The thumb frees a plug-on transmitter from the mixer by pressing this button, which rides on the tail of a latch lever. Take the tail's front face, at the screw's axis, as the datum.

- Tail: 6 mm wide and 1.2 mm thick, from 2.5 mm above the screw to 4.3 mm below, with a 1.9 mm hole for an M1.6 x 4 screw from behind. The button mustn't turn on it.
- Lever's pivot: 20.1 mm above and 3 mm behind. A press swings the button 9 degrees, about 3.2 mm inward.
- Opening in the metal nose shell: about 11.1 mm wide and 10.9 mm high, rounded, slightly wider at the top, centred 0.4 mm below the screw. It lies in the floor of a thumb scoop, about 3 mm in front of the tail.
- The housing's outermost surface lies 6 mm in front; the thumb must find the button without looking.
- Force: 6 N in use, 15 N at worst.
- It is seen and touched, and should match the satin metal round it.
- Quantity: 50,000 a year.

I make the button a zinc die casting in satin nickel, so that it matches the shell and holds a machine thread. A moulded one would need an insert or a coarser screw.

It is 6.55 mm high, which puts its face 0.5 mm in front of the housing. The outline is about 10.7 x 9.7 mm at the base and narrows by 1 degree toward the thumb. That leaves about 0.2 mm a side at the tightest place, and the opening's extra length below takes the swing. The front edge has a 1 mm radius.

Solid, it would be a thick lump of metal. Two pockets from behind leave walls of about 1 mm, a 1.4 mm face and a central boss tied in by a cross rib 1.0 to 1.4 mm thick. The screw passes the tail and engages 2.8 mm of thread, tapped after casting.

One screw can't stop rotation, so two lugs, 4 mm long and 6.1 mm apart after plating, straddle the 6 mm tail. Lugs only 1 mm long along the tail, with 0.15 mm of play a side, would let the button turn about 11 degrees and rub on the opening. These hold the turn to about 1.4 degrees, which moves the button's corners 0.15 mm, less than the 0.2 mm gap. The cross rib widens to about 4 mm under them so that the pockets still draw. It does so only there, where wall and rib together are about 2.4 mm thick; a rib that wide all the way across would bring the lump back.

The part in FreeCAD (millimetres):

```python
"""Release button. Its origin lies on the tail's front face, at the screw's axis; z points toward the thumb and y up."""

from math import cos, pi, radians, sin, tan
import FreeCAD as App
import Part
from FreeCAD import Vector

TAIL_FRONT = 7.95
TAIL_W = 6
RELEASE_W = 10.5
RELEASE_H = 9.5
RELEASE_FULL = 3.5
RELEASE_KEYSTONE = 0.07
RELEASE_FRONT = 14.5
SCREW_D = 1.6
TAP_DRILL = 1.25
TAP_DEPTH = 4
DRILL_DEPTH = 4.6
BOSS_D = 3.8
LUG_L = 4  # along the tail
FIT = 0.05  # a side, between the lugs and the tail


def slope(degrees):
    return tan(radians(degrees))


def section(z, a, b, n, keystone=0, count=40):
    """A rounded square at height z: n = 2 is an ellipse."""
    # the seam lies at the side, where the rib meets the wall
    turns = [pi / 2 + 2 * pi * k / count for k in range(count)]
    reach = [(abs(sin(t)) ** n + abs(cos(t)) ** n) ** (-1 / n) for t in turns]
    points = [Vector(a * r * sin(t) * (1 + keystone * r * cos(t)), b * r * cos(t), z) for r, t in zip(reach, turns)]
    curve = Part.BSplineCurve()
    curve.interpolate(Points=points, PeriodicFlag=True, Parameters=[float(k) for k in range(count + 1)])
    return Part.Wire([curve.toShape()])


def lofted(rows):
    return Part.makeLoft([section(*row) for row in rows], True)


def drill_point(diameter):
    return diameter / 2 / slope(59)


def tapped_hole():
    thread = Part.makeCylinder(SCREW_D / 2, TAP_DEPTH)
    drill = Part.makeCylinder(TAP_DRILL / 2, DRILL_DEPTH)
    point = Part.makeCone(TAP_DRILL / 2, 0, drill_point(TAP_DRILL), Vector(0, 0, DRILL_DEPTH))
    return thread.multiFuse([drill, point])


def release_form(height, grow, draft):
    """The release button's outline, drawn out along z and narrowed by its draft."""
    rows = [(z, RELEASE_W / 2 + grow - z * slope(draft), RELEASE_H / 2 + grow - z * slope(draft), RELEASE_FULL, RELEASE_KEYSTONE) for z in (0, height)]
    return lofted(rows)


def ridge(foot, top, height):
    """A bar along x, with half its width given at z = 0 and at height."""
    corners = [(-foot, 0), (foot, 0), (top, height), (-top, height), (-foot, 0)]
    outline = Part.makePolygon([Vector(-7, y, z) for y, z in corners])
    return Part.Face(outline).extrude(Vector(14, 0, 0))


def release_casting():
    height = RELEASE_FRONT - TAIL_FRONT
    rib = ridge(0.75 - height * slope(2), 0.75, height)
    boss = Part.makeCone(BOSS_D / 2 - 0.2, BOSS_D / 2, height)

    # under each lug the rib is as wide as the lug is long
    lug_x, lug_y, flare = TAIL_W / 2 + FIT, LUG_L / 2, height * slope(2)
    between = ridge(lug_x, lug_x - flare, height).rotated(Vector(0, 0, 0), Vector(0, 0, 1), 90)
    pads = ridge(lug_y, lug_y + flare, height).cut(between)
    # they leave a cross rib through the boss
    pockets = release_form(height - 1.4, -0.9, 2).cut(rib).cut(boss).cut(pads)

    # lugs either side of the lever's tail
    lugs = [Part.makeBox(1.2, LUG_L, 0.8, Vector(x, -lug_y, -0.8)) for x in (-lug_x - 1.2, lug_x)]

    form = release_form(height, 0.1, 1)
    front = max(form.Faces, key=lambda face: face.CenterOfMass.z)
    return form.makeFillet(1, front.Edges).cut(pockets).multiFuse(lugs)


result = release_casting().cut(tapped_hole())
Part.show(result)
```
